The rear wall of a sealed dry cabinet, 500 a year, fills the space between side walls 556 mm apart, from 110 to 1,810 mm above the ground, and its outer face lies 25 mm behind the chamber. Positions are (across from the centre line, height) in mm: a nitrogen duct 164 mm wide over its flanges runs up the inside at 0, gas ports of 6 mm bore sit at (0, 1380) and (-245, 230), a 7.5 mm cable passes at (-258, 1745), a power box is held at -251 and 11 across, 400 and 560 high, with its earth at (-215, 420), and a flow meter at (-194, 1175) and (-194, 1225). Two removable dryers of about 4.5 kg, centred at 875 and 1,620 high, breathe through slotted areas 94 × 36 mm at (±142, ±85) from their centres and are held at (0, ±131), (±170, ±131) and (±236, 0).

Most of the task is a tight wall with many holes in the right places, and a laser cuts them all in one flat blank. The sheet is 1.2 mm DC01, folded, then powder coated after welding.

Walls 25 mm deep on all four edges reach forward to the chamber's rear plane. The two long ones end in 12 mm lips that stiffen the 1,700 mm edges.

Each dryer gets two openings of 116 × 240 mm instead of one wide one. They clear the slotted areas by 11 mm at the sides and 17 mm above and below, and they leave a strip 168 mm wide on which the 164 mm duct can be welded.

Twenty-three 4 mm holes take pressed-in M4 studs, so the dryers and boxes come off from behind without anyone reaching inside. Gas passes through two 10 mm holes. The cable hole is 12 mm, which leaves room for a sealing grommet.

The model, in CadQuery:

```python
"""Back: its outer face lies on z = 0, y runs up from 960 mm above the ground, and z runs forward into the cabinet."""

import cadquery as cq

BOTH = (-1, 1)
DEPTH = 690
HEIGHT = 1830
INNER_W = 556
INNER_D = 640
SKIN = 1.2
LONG_BEND = 2  # inside radius of the full-height bends, in thicknesses
BASE_Z = 110
CAP_H = 20
TRIM = 25
LIP = 12
WALL_H = HEIGHT - CAP_H - BASE_Z
MID_Z = BASE_Z + WALL_H / 2
REAR_Y = TRIM + INNER_D
GROMMET_D = 10
HARNESS_HOLE = 12
HARNESS_EXIT = (-258, 1745)
DRYER_Z, OPENING, OPENING_PITCH = (875, 1620), (116, 240), 284  # an opening on each side of the duct
DRYER_STUDS = [(x, y) for x in (-170, 0, 170) for y in (-131, 131)] + [(-236, 0), (236, 0)]
POWER_X = -120
POWER_Z = 480
EARTH_AT = (-95, 60)
POWER_STUDS = [(x, y) for x in (-131, 131) for y in (-80, 80)]
GAS_Z = 1380
VENT_AT = (-245, 230)
METER = 26
METER_X = -225
METER_Z = 1200
METER_PITCH = 50
METER_STUD = 18
BACK_STUDS = [(x, z - y) for z in DRYER_Z for x, y in DRYER_STUDS]
BACK_STUDS += [(METER_X + METER / 2 + METER_STUD, METER_Z + s * METER_PITCH / 2) for s in BOTH]
BACK_STUDS += [(POWER_X + x, POWER_Z - y) for x, y in POWER_STUDS + [EARTH_AT]]


def pan(w, h, depth, t, side_lip, bend=1):
    """Tray on z = 0 with four walls, lips on the long sides and relieved corners."""
    relief = (2 * bend + 3) * t
    outer = (bend + 1) * t
    on_floor = (True, True, False)

    ends = (
        cq.Workplane("XY")
        .box(w - 2 * t - 0.4, h, depth, centered=on_floor)
        .edges("|X and <Z")
        .fillet(outer)
        .faces("<X or >X or >Z")
        .shell(-t)
        .cut(cq.Workplane("XY").rarray(w, 1, 2, 1).box(relief, h, relief))
    )
    sides = (
        cq.Workplane("XY")
        .box(w, h - 2 * t - 0.4, depth, centered=on_floor)
        .edges("|Y")
        .fillet(outer)
        .faces("<Y or >Y")
        .shell(-t)
        .cut(cq.Workplane("XY", origin=(0, 0, depth)).box(w - 2 * side_lip, h, 4 * t))
        .cut(cq.Workplane("XY").rarray(1, h, 1, 2).box(w, relief, relief))
    )
    return ends.union(sides)


holes = (
    cq.Workplane("XY", origin=(0, -MID_Z, 0))
    .pushPoints([(s * OPENING_PITCH / 2, z) for z in DRYER_Z for s in BOTH])
    .rect(*OPENING)
    .extrude(SKIN)
    .edges("|Z")
    .fillet(3)
)
round_holes = (
    cq.Workplane("XY", origin=(0, -MID_Z, 0))
    .pushPoints(BACK_STUDS)
    .circle(2)
    .extrude(SKIN)
    .pushPoints([(0, GAS_Z), VENT_AT])
    .circle(GROMMET_D / 2)
    .extrude(SKIN)
    .pushPoints([HARNESS_EXIT])
    .circle(HARNESS_HOLE / 2)
    .extrude(SKIN)
)

result = pan(INNER_W, WALL_H, DEPTH - REAR_Y, SKIN, LIP, bend=LONG_BEND).cut(holes).cut(round_holes)
```
